Two 8 mm air tubes reach a stationary chuck from the front, through R 1/4 taper fittings, and this block leads their air, at up to 7 bar, down into the chuck's flange. Taking the flange's top as height zero and the chuck's axis as centre, the flange has air holes at x ±23.5 mm and M6 threads at x ±11 mm, all at y −90.5 mm, with face seals already in recesses round the air holes. The chuck's round body, 82.5 mm in radius and 80 mm high, stands behind; the block may come forward to 110 mm from the axis, coolant runs over it, and 600 a year are needed.

Air at 7 bar loads the block lightly, so C45 bar is ample. It is milled, drilled and taper tapped from three sides, then blackened.

The block is 66 × 20 × 30 mm. Its back stands 0.5 mm off the body and its front 103 mm from the axis. The two Rc 1/4 ports lie straight in front of the flange's air holes, 47 mm apart and 15 mm up, so each way is just two drillings that meet. The port is drilled 14.5 mm deep, and a 5 mm hole from below runs into it 12.5 mm behind the front face.

Both M6 screws stand between the ports, on the same line as the face seals, and press the flat underside onto them. Their heads stand in seats 8 mm deep, 2 mm below the top, so nothing snags on them. The open seats do catch chips, which must be cleaned out before a key goes in.

The model, in OpenSCAD:

```openscad
// Air block. Turns the two ports down into the flange plate. Origin: middle of its underside.

$fn = 96;

EPS = 0.01;
DRILL_POINT = 118;
EDGE = 0.5;
BLOCK_W = 66;
BLOCK_T = 20;
BLOCK_H = 30;
BLOCK_HOLE_Y = 2.5;
BLOCK_SCREW_X = 11;
BLOCK_SCREW_SEAT_D = 10.5;
BLOCK_SCREW_SEAT_DEPTH = 8;
BLOCK_SCREW_SEAT_MOUTH = 11;
BLOCK_SCREW_HOLE_D = 6.6;
PORT_X = 23.5;
PORT_Z = 15;
PORT_GAUGE_D = 13.157;
PORT_TAPER = 1 / 16;
PORT_THREAD_L = 11;
PORT_DRILL_D = 11;
PORT_DEPTH = 14.5;
PORT_MOUTH = 13.8;
PORT_TAP_D = round((PORT_GAUGE_D - PORT_TAPER * PORT_THREAD_L) * 100) / 100;
AIR_D = 5;
BLOCK_DROP_DEPTH = PORT_Z - 3;


module pair(x, y, z) {
    for (side = [-1, 1])
        translate([side * x, y, z])
            children();
}

// A hole, with its mouth and thread, down the z axis.
module drill(d, depth, mouth = 0, tap = 0, tap_depth = 0, flat = false) {
    core = d / 2;
    wide = max(tap, d) / 2;
    rim = max(mouth / 2, wide);
    point = flat ? 0 : core / tan(DRILL_POINT / 2);

    rotate_extrude()
        polygon([
            [0, 1.5],
            [rim, 1.5],
            if (rim > wide) each [[rim, 0], [wide, wide - rim]],
            if (tap_depth > 0) each [[wide, -tap_depth], [core, -tap_depth]],
            [core, -depth],
            [0, -depth - point]
        ]);
}

module blank() {
    hull() {
        translate([-BLOCK_W / 2, -BLOCK_T / 2, 0])
            cube([BLOCK_W, BLOCK_T, BLOCK_H - EDGE]);
        translate([-BLOCK_W / 2 + EDGE, -BLOCK_T / 2 + EDGE, 0])
            cube([BLOCK_W - 2 * EDGE, BLOCK_T - 2 * EDGE, BLOCK_H]);
    }
}

difference() {
    blank();

    pair(BLOCK_SCREW_X, BLOCK_HOLE_Y, BLOCK_H) {
        drill(BLOCK_SCREW_HOLE_D, BLOCK_H + EPS);
        drill(BLOCK_SCREW_SEAT_D, BLOCK_SCREW_SEAT_DEPTH, mouth = BLOCK_SCREW_SEAT_MOUTH, flat = true);
    }

    pair(PORT_X, -BLOCK_T / 2, PORT_Z)
        rotate([90, 0, 0])
            drill(PORT_DRILL_D, PORT_DEPTH, mouth = PORT_MOUTH, tap = PORT_TAP_D, tap_depth = PORT_THREAD_L);

    pair(PORT_X, BLOCK_HOLE_Y, 0)
        rotate([180, 0, 0])
            drill(AIR_D, BLOCK_DROP_DEPTH);
}
```
